- Closes the bottom neck of a 5 L chemical tank and carries its outlet fitting.
- Neck: 34.4 mm outside, with a right-hand trapezoidal ridge, 37 mm over a 1 mm wide crest, each flank leaning 15°, pitch 4 mm. Its two turns start 3 mm from the lip.
- A flat rubber ring, 38 x 29 mm and 2 mm thick when squeezed, seals on the lip. It must stay in the cap when the cap is off.
- A G1/4 bulkhead elbow passes through the middle. Its 19 mm shoulder seals outside, and a strainer screws on inside.
- 0.03 bar of liquid; pesticide and fertiliser; opened by hand for cleaning.
- 200 a year.

Pressure is negligible here; fit and chemical resistance decide. Polypropylene suits the liquids, and 200 a year doesn't pay for an unscrewing mould, so the cap is turned from bar.

The thread needs play, because a plastic neck varies. The bore is 35 mm over the 34.4 mm neck. The groove is 37.6 mm over the 37 mm ridge and 1.3 mm wide at its root, so there is 0.3 mm round the crest. The groove runs out at the cap's mouth, so that the ridge can enter.

Behind the thread the bore opens to 38 mm for 6 mm. The ring springs into this relief and can't fall out past the narrower bore.

The top is 3 mm thick and flat on both faces, for the ring inside and the elbow's seal outside, with a 13.25 mm hole for the G1/4 thread. At 44 mm outside, 3 mm of wall would remain round the relief. But a smooth outside slips in a wet glove, so it has a straight knurl, cut at 1 mm pitch and 0.5 mm deep, which leaves 2.5 mm of wall.

CAD program (build123d, mm):

```python
"""Outlet cap, drawn open downward; on the tank it opens upward. The underside of its top is z = 0, and the neck's lip comes to z = -2."""

from math import radians, tan
from build123d import *

CENTRE = [(0, 0)]
NECK_BORE = 29
NECK_PITCH, NECK_TURNS, NECK_START, FLANK = 4, 2, 3, 15
CAP_GROOVE = (37.6, 1.3)
CAP_BORE = 35
CAP_RELIEF = 6
CAP_D, CAP_H, CAP_T = 44, 16, 3
KNURL_COUNT, KNURL_GROOVE = 138, (0.9, 0.5)  # 1 mm pitch round the outside; width and depth of a groove
CAP_DISH_Z = CAP_T - 0.8
OUTLET_HOLE = 13.25
CAP_SEAL = (38, NECK_BORE, 2)
DOWN = (Align.CENTER, Align.CENTER, Align.MAX)


def level(z, down=False):
    """The horizontal plane at z, facing up or down; its X is the piece's either way, its Y only when it faces up."""
    return Plane((0, 0, z), (1, 0, 0), (0, 0, -1 if down else 1))


def holes(face, spots, d, depth, mode=Mode.SUBTRACT):
    """Round holes that go in from a plane."""
    with Locations(face), Locations(*spots):
        Cylinder(d / 2, depth, align=DOWN, mode=mode)


def turned(profile, on=Plane.XY, mode=Mode.ADD):
    """Revolves (radius, height) points about the plane's normal."""
    with BuildSketch(Plane(on.origin, on.x_dir, -on.y_dir)) as section:
        Polygon(*profile, align=None)
    revolve(section.sketch, Axis(on.origin, on.z_dir), mode=mode)


def thread_turns(crest, root, top, count, on=Plane.XY, mode=Mode.ADD):
    """Turns of a right-hand trapezoidal ridge, from its crest in to the diameter root; the last ends on +X at the height top."""
    (d, wide), low = crest, top - count * NECK_PITCH
    half = wide / 2 + (d - root) / 2 * tan(radians(FLANK))
    with BuildPart(mode=Mode.PRIVATE) as ridge:
        with BuildSketch(Plane.XZ):
            Polygon((root / 2, -half), (d / 2, -wide / 2), (d / 2, wide / 2), (root / 2, half), align=None)
        sweep(path=Edge.make_helix(NECK_PITCH, NECK_PITCH, d / 2), is_frenet=True)
    for k in range(count):
        with Locations(on.offset(low + k * NECK_PITCH)):
            add(ridge.part, mode=mode)


bore = OUTLET_HOLE
dish = 0

with BuildPart() as cap:
    relief, bore_r, mouth = CAP_SEAL[0] / 2, CAP_BORE / 2, CAP_T - CAP_H
    turned([(0, 0), (relief, 0), (relief, -CAP_RELIEF), (bore_r, -CAP_RELIEF), (bore_r, mouth + relief - bore_r), (relief, mouth),
            (CAP_D / 2, mouth), (CAP_D / 2, CAP_T - 1), (CAP_D / 2 - 1, CAP_T), (0, CAP_T)])
    thread_turns(CAP_GROOVE, CAP_BORE - 1, -CAP_SEAL[2] - NECK_START, NECK_TURNS + 1, mode=Mode.SUBTRACT)
    holes(level(CAP_T), CENTRE, bore, CAP_T)
    if dish:
        holes(level(CAP_T), CENTRE, dish, CAP_T - CAP_DISH_Z)
    wide, deep = KNURL_GROOVE
    with BuildSketch(level(CAP_T)), PolarLocations(CAP_D / 2, KNURL_COUNT, 180 / KNURL_COUNT):
        Polygon((-deep, 0), (0, -wide / 2), (deep, 0), (0, wide / 2), align=None)
    extrude(amount=-2 * CAP_H, mode=Mode.SUBTRACT)  # the knurl, for a wet glove

result = cap.part
```
